- Hinge pin for the linkage inside a high vacuum gate valve. Each valve has nine such joints, so we need 540 a year.
- Fork: 24 mm across its cheeks, with 12 mm holes and a 13.8 mm slot. The pin may turn in it.
- Eye: 12 mm wide, in the middle of the slot, lined with a dry bush of 12 mm bore.
- Worst load: 6.9 bar on a 125 mm piston gives 8.5 kN, and vacuum adds 0.3 kN. One joint can carry all 8.8 kN.
- Motion: slow swinging, ten valve cycles a day for three years between services.
- Room: at four joints the pin's ends lie in notches beside the fork. Each notch has a flat 19 mm wide against the fork, and its floor is 10.4 mm from the pin's axis.
- No oil or grease, 1e-8 mbar, 150 °C bake.
- Fitters must be able to take every joint apart.

The pin works dry against a bush lining, so its surface must be hard and smooth, and it may not rust or need plating. Hardened 17-4PH does this. It is turned, hardened and ground.

**Diameter.** The shank is 11.96 mm, which leaves 0.04 mm of play in the bush. With 8.8 kN on the eye, bending is 4,400 × (9.45 − 3) / 168 = 169 MPa and shear is 8,800 / (2 × 112) = 39 MPa. Both are easy for this steel.

**Holding it.** A head at one end and a circlip at the other let a fitter remove the pin without a press. The head is 18 mm across and 2.5 mm thick, so it lies on the 19 mm flat. From head to groove is 24.2 mm, and the 1 mm circlip can shift 0.1 mm in its groove, which gives the 24 mm fork 0.3 mm of end play. The groove is 11.5 mm in diameter and 1.1 mm wide, for a standard 12 × 1 circlip, with 1.2 mm of shank beyond it.

**Length.** The whole pin is 29 mm long. A 0.3 mm chamfer starts it in the hole.

The model, in CadQuery:

```python
"""Pin."""

import cadquery as cq

PLAY, END_PLAY = 0.04, 0.2  # of the shank in its bush; from head to groove, beyond the fork's width
PIN_D = 12
FORK = 24
PIN_HEAD_D = 18
PIN_HEAD_T = 2.5
PIN_TIP = 1.2
CLIP_D, CLIP_W = 11.5, 1.1  # groove for DIN 471 12 x 1
PIN_GRIP = FORK + END_PLAY
PIN_END = 0.3


def ring(outer, inner, z, height):
    """A ring about the z axis, from z upward."""
    return (
        cq.Workplane("XY", origin=(0, 0, z))
        .circle(outer / 2)
        .circle(inner / 2)
        .extrude(height)
    )


grip = PIN_GRIP

pin = (
    cq.Workplane("XY")
    .circle(PIN_HEAD_D / 2)
    .extrude(-PIN_HEAD_T)
    .union(
        cq.Workplane("XY")
        .circle((PIN_D - PLAY) / 2)
        .extrude(grip + CLIP_W + PIN_TIP)
        .faces(">Z")
        .edges()
        .chamfer(PIN_END)
    )
    .cut(ring(PIN_HEAD_D, CLIP_D, grip, CLIP_W))
)

result = pin
```
